First gear of a small greased gearbox. Datum: the motor's front face, z outward.

- Sits on a knurled motor shaft, 2.02 mm over the knurl, from z = 3.7 to 8.1 mm.
- Drives a steel gear of 24 teeth at 24:11: module 0.4, 20 degrees, profile shift -0.4, on 7.0 mm centres, from z = 4.4 to 7.4 mm. That gear slides into mesh from the outer end.
- The motor's boss ends at z = 2.4; another gear passes at z = 8.9 mm.
- 6,100 rpm. Torque is 0.010 N m rated and 0.035 N m at stall.
- 3,000 a year.

Eleven teeth of module 0.4 would be undercut without a profile shift of about 0.35. The shift here is +0.4, which also matches the mating gear's -0.4 and keeps the centres at 7.0 mm. The tip circle is 5.52 mm and the root 3.72 mm, leaving 0.86 mm of metal over the bore.

At stall the teeth carry 0.035 / 0.0022 = 16 N. Over 3 mm of contact, with a form factor of about 0.3, that is 44 MPa. Brass is enough and cuts quickly. The blank is turned and reamed in one chucking, then hobbed.

The 2.00 mm bore presses onto the knurl, with a 0.3 mm countersink where the shaft enters. The outer tooth ends are chamfered 0.3 mm to guide the mating gear in. A length of 4.4 mm passes that gear by 0.7 mm at each end.

CAD program (OpenSCAD, mm):

```openscad
/*
Motor pinion. Its inner end is at z = 0 here, 3.7 mm out from the motor's front face.
*/

$fn = 96;

MOTOR_SHAFT_D = 2;
MODULE = 0.4;
PINION_TEETH = 11;
SHIFT = 0.4;
BACKLASH = 0.04;
PINION_W = 4.4;
LEAD_IN = 0.3;

eps = 0.01;

function polar(radius, degrees) = radius * [cos(degrees), sin(degrees)];

function tip_d(teeth, shift) = MODULE * (teeth + 2 + 2 * shift);

// Involute teeth of 20 degrees, the first one on +x.
module gear_outline(teeth, shift) {
    pitch = MODULE * teeth / 2;
    tip = tip_d(teeth, shift) / 2;
    base = pitch * cos(20);
    root = tip - 2.25 * MODULE;
    thickness = MODULE * (PI / 2 + 2 * shift * tan(20)) - BACKLASH;

    function half_angle(radius) =
        let (roll = acos(min(base / radius, 1)))
        (thickness / (2 * pitch) + tan(20) - tan(roll)) * 180 / PI + roll - 20;

    start = max(base, root);
    steps = 12;
    radii = [for (k = [0 : steps]) start + (tip - start) * pow(k / steps, 1.5)];
    step = 360 / teeth;
    gap = step - 2 * half_angle(start);

    polygon([
        for (tooth = [0 : teeth - 1])
            let (middle = tooth * step)
            each [
                // rising flank, radial below the base circle
                if (root < base) polar(root, middle - half_angle(start)),
                for (r = radii) polar(r, middle - half_angle(r)),
                polar(tip, middle),
                // falling flank
                for (k = [steps : -1 : 0]) polar(radii[k], middle + half_angle(radii[k])),
                if (root < base) polar(root, middle + half_angle(start)),
                // root arc to the next tooth
                for (k = [1 : 3]) polar(root, middle + half_angle(start) + gap * k / 4)
            ]
    ]);
}

// The chamfer on those ends of the teeth that slide into mesh, at the face z that looks that way.
module tooth_lead(teeth, shift, z, way) {
    tip = tip_d(teeth, shift) / 2;
    rotate_extrude()
        polygon([
            [tip - 2 * LEAD_IN, z + way * LEAD_IN],
            [tip + LEAD_IN, z + way * LEAD_IN],
            [tip + LEAD_IN, z - 2 * way * LEAD_IN]
        ]);
}

// The bore for the motor shaft, countersunk at the inner end.
module shaft_hole() {
    translate([0, 0, -eps]) {
        cylinder(h = PINION_W + 2 * eps, d = MOTOR_SHAFT_D);
        cylinder(h = LEAD_IN + eps, r1 = MOTOR_SHAFT_D / 2 + LEAD_IN + eps, r2 = MOTOR_SHAFT_D / 2);
    }
}

module pinion() {
    difference() {
        linear_extrude(PINION_W) gear_outline(PINION_TEETH, SHIFT);
        tooth_lead(PINION_TEETH, SHIFT, PINION_W, 1);
        shaft_hole();
    }
}

pinion();
```
